Design the rear nut of a cable plug. It tightens the cable seal by hand, carries the cable clamp and takes an 80 N pull on the cable. Volume is 200,000 a year.

All positions in mm from the rear end of the plug's neck. The neck has an M40 × 2 thread over its last 6.3. Ahead of that, from 6.3 to 12.9, are eight teeth between radii 16.9 and 18.7; a 3.5 × 8 screw in the nut is to stand between them as a lock. Ahead of the teeth the neck is plain and 39.4 across. A washer 30 across projects 2.6 from the neck and must be pushed flush.

The clamp is two jaws facing each other across the cable, centred 10.7 behind the neck. Each is 10.8 wide along the axis and 43.6 long, with a tongue 20 wide towards the cable. Two 3.5 screws, 30.6 apart, draw them together. The jaws must slide to suit cable of 10 to 17.

Knocks and hand tightening suit unfilled PA6, moulded over an unscrewing core. Eight ribs give grip at 51 mm across.

An inner shoulder 2.5 mm thick pushes the washer and stops on the neck. Behind it the nut is cut through by windows 11.2 mm high, 0.4 mm more than the jaws. Two posts, 22 mm apart inside, bridge the gap to a rear hoop and leave the 20 mm tongues free. The pull passes from jaws to hoop to posts: 80 N on two sections of about 42 mm² at the screw holes is 1 MPa. The posts are cored from the back to keep walls near 2 mm.

The clamp screws pass through 3.9 mm holes in the posts. The lock screw lies parallel to them, so one slide moulds all three holes. Its head seats on the nut and its tip reaches radius 17.4, between the teeth without pressing on the neck. The hoop ends in a rounded mouth for the cable.

CAD program (CadQuery, mm):

```python
"""Gland nut. Its axis is z, with +z toward the plug's front; the neck's rear end is at z = -106.3.
The nut is drawn before tightening, with its shoulder on the projecting washer."""

from math import cos, radians, sqrt, tan
import cadquery as cq

WALL = 2.5
DRAFT = 0.6
EDGE_R = 0.6
RIBS = 8
RIB_FLANK = 20
NECK_D = 40
CABLE_WAY_R = 10.5
NUT_FRONT, NUT_RIM_T, NUT_R, NUT_RIM_R, NUT_RIB_W = -94.5, 2.2, 24, 25.5, 3.4
NUT_THREAD = -97  # the plain, flared mouth ahead of it passes over the neck
WINDOW_Z, WINDOW_H = -117, 11.2
NUT_SHOULDER = WINDOW_Z + WINDOW_H / 2 + WALL
HOOP_R, HOOP_RIM_R, HOOP_RIM_T, HOOP_RIB_W, NUT_BACK = 22.2, 23.6, 1.8, 2.8, -132.2
POST_W, POST_IN, POST_OUT, POST_WALL = 8.6, 11, 21, 2.1
LOCK_Y, LOCK_Z, LOCK_SEAT_X, LOCK_BOSS_D, LOCK_L = 3.6, -98, -25, 6.6, 8
CLAMP_SPAN = 30.6
SCREW_PILOT = 2.8
SCREW_CLEAR = 3.9


def lean(length, angle=DRAFT):
    return abs(length) * tan(radians(angle))


def section(points, rounds=()):
    """A half section (r, z) about the axis; rounds: (r, z, radius) at its corners."""
    sketch = cq.Sketch().polygon([*points, points[0]])
    for r, z, radius in rounds:
        corner = cq.selectors.NearestToPointSelector((r, z, 0))
        sketch = sketch.reset().vertices(corner).fillet(radius)
    return cq.Workplane("XZ").placeSketch(sketch.reset())


def flutes(front, back, root_r, top_r, width):
    """The hollows between grip ribs, open to the back."""
    foot, crest = width / 2 + lean(top_r - root_r + 1, RIB_FLANK), width / 2 - lean(2, RIB_FLANK)
    length = front - back + 1  # runs out past the back
    slim = lean(length) / cos(radians(RIB_FLANK))
    rib = (
        cq.Workplane("XY", origin=(0, 0, front))
        .polyline([(root_r - 1, -foot), (top_r + 2, -crest), (top_r + 2, crest), (root_r - 1, foot)])
        .close()
        .workplane(offset=-length)
        .polyline([(root_r - 1, slim - foot), (top_r + 2, slim - crest), (top_r + 2, crest - slim), (root_r - 1, foot - slim)])
        .close()
        .loft(ruled=True)
    )
    hollows = section(
        [(root_r, front), (top_r + 1, front), (top_r + 1, back), (root_r - lean(front - back), back)]
    ).revolve(360, (0, 0, 0), (0, 1, 0))
    for i in range(RIBS):
        hollows = hollows.cut(rib.rotate((0, 0, 0), (0, 0, 1), i * 360 / RIBS))
    return hollows


def windows(reach):
    """The way of the jaws across the nut, widening to both sides."""
    top, bottom, flare = WINDOW_Z + WINDOW_H / 2, WINDOW_Z - WINDOW_H / 2, lean(reach)
    return (
        cq.Workplane("XZ")
        .polyline([(0, bottom), (reach, bottom - flare), (reach, top + flare), (0, top), (-reach, top + flare), (-reach, bottom - flare)])
        .close()
        .extrude(NUT_RIM_R + WALL, both=True)
    )


def post_hollow():
    """The posts are cored out from the back."""
    width, depth = POST_W - 2 * POST_WALL + 0.4, POST_OUT - POST_IN - 2 * POST_WALL
    height = WINDOW_H + WALL + 0.5
    slim = lean(height)
    mouth = cq.Sketch().rect(width, depth).vertices().fillet(0.6).reset()
    end = cq.Sketch().rect(width - 2 * slim, depth - 2 * slim).vertices().fillet(0.6 - slim).reset()
    return (
        cq.Workplane("XY")
        .placeSketch(mouth, end.moved(cq.Location(cq.Vector(0, 0, height))))
        .loft(ruled=True)
        .translate((0, (POST_IN + POST_OUT) / 2, WINDOW_Z - WINDOW_H / 2 - WALL))
    )


neck_r, top, bottom = NECK_D / 2, WINDOW_Z + WINDOW_H / 2, WINDOW_Z - WINDOW_H / 2
rib_r, back_r = NUT_RIM_R - lean(NUT_FRONT - top), HOOP_RIM_R - lean(NUT_BACK - bottom)
outside = [(neck_r + 0.4, NUT_FRONT), (NUT_RIM_R, NUT_FRONT), (rib_r, top), (HOOP_RIM_R, top), (HOOP_RIM_R, bottom), (back_r, NUT_BACK)]
# The hoop is hollow from the back, round a bell mouth for the cable
hoop = [(HOOP_R - 2, NUT_BACK), (HOOP_R - 2.3, bottom - WALL), (CABLE_WAY_R + 2.2, bottom - WALL), (CABLE_WAY_R + 2, NUT_BACK), (CABLE_WAY_R + 0.2, NUT_BACK)]
bore = [(CABLE_WAY_R, bottom), (CABLE_WAY_R, NUT_SHOULDER), (neck_r, NUT_SHOULDER), (neck_r, NUT_THREAD)]
rounds = [(NUT_RIM_R, NUT_FRONT, EDGE_R), (rib_r, top, 1.2), (back_r, NUT_BACK, 1), (CABLE_WAY_R, NUT_BACK, 1.2),
          (neck_r, NUT_SHOULDER, 0.5), (HOOP_R - 2.3, bottom - WALL, EDGE_R)]
nut = (
    section(outside + hoop + bore, rounds)
    .revolve(360, (0, 0, 0), (0, 1, 0))
    .cut(flutes(NUT_FRONT - NUT_RIM_T, WINDOW_Z, NUT_R, NUT_RIM_R, NUT_RIB_W))
    .cut(flutes(bottom - HOOP_RIM_T, NUT_BACK, HOOP_R, HOOP_RIM_R, HOOP_RIB_W))
    .cut(windows(NUT_RIM_R + WALL))
)

# Two posts carry the hoop and guide the clamp screws
post_side = sqrt(POST_OUT**2 - (POST_W / 2) ** 2)
post = (
    cq.Workplane("XY", origin=(0, 0, bottom - 1))
    .moveTo(0, POST_IN - lean(POST_W))
    .lineTo(POST_W / 2, POST_IN)
    .lineTo(POST_W / 2, post_side)
    .threePointArc((0, POST_OUT), (-POST_W / 2, post_side))
    .lineTo(-POST_W / 2, POST_IN)
    .close()
    .extrude(WINDOW_H + 2)
)
hollow = post_hollow()
clamp_holes = (
    cq.Workplane("YZ")
    .pushPoints([(CLAMP_SPAN / 2, WINDOW_Z), (-CLAMP_SPAN / 2, WINDOW_Z)])
    .circle(SCREW_CLEAR / 2)
    .extrude(POST_W, both=True)
)
nut = (
    nut.union(post)
    .union(post.rotate((0, 0, 0), (0, 0, 1), 180))
    .cut(hollow)
    .cut(hollow.rotate((0, 0, 0), (0, 0, 1), 180))
    .cut(clamp_holes)
)

# Seat of the lock screw's head; the screw lies parallel to the clamp screws, so that one slide moulds all three holes
seat = cq.Plane(origin=(LOCK_SEAT_X, LOCK_Y, LOCK_Z), xDir=(0, 0, 1), normal=(-1, 0, 0))
boss = cq.Solid.makeCone(
    LOCK_BOSS_D / 2 + 0.1,
    LOCK_BOSS_D / 2,
    WALL,
    pnt=cq.Vector(LOCK_SEAT_X + WALL, LOCK_Y, LOCK_Z),
    dir=cq.Vector(-1, 0, 0),
)
nut = (
    nut.union(cq.Workplane(obj=boss))
    .cut(cq.Workplane(seat).box(LOCK_BOSS_D + 1, LOCK_BOSS_D + 1, WALL, centered=(True, True, False)))
    .cut(cq.Workplane(seat).circle(SCREW_PILOT / 2).extrude(-LOCK_L))
)

result = nut
```
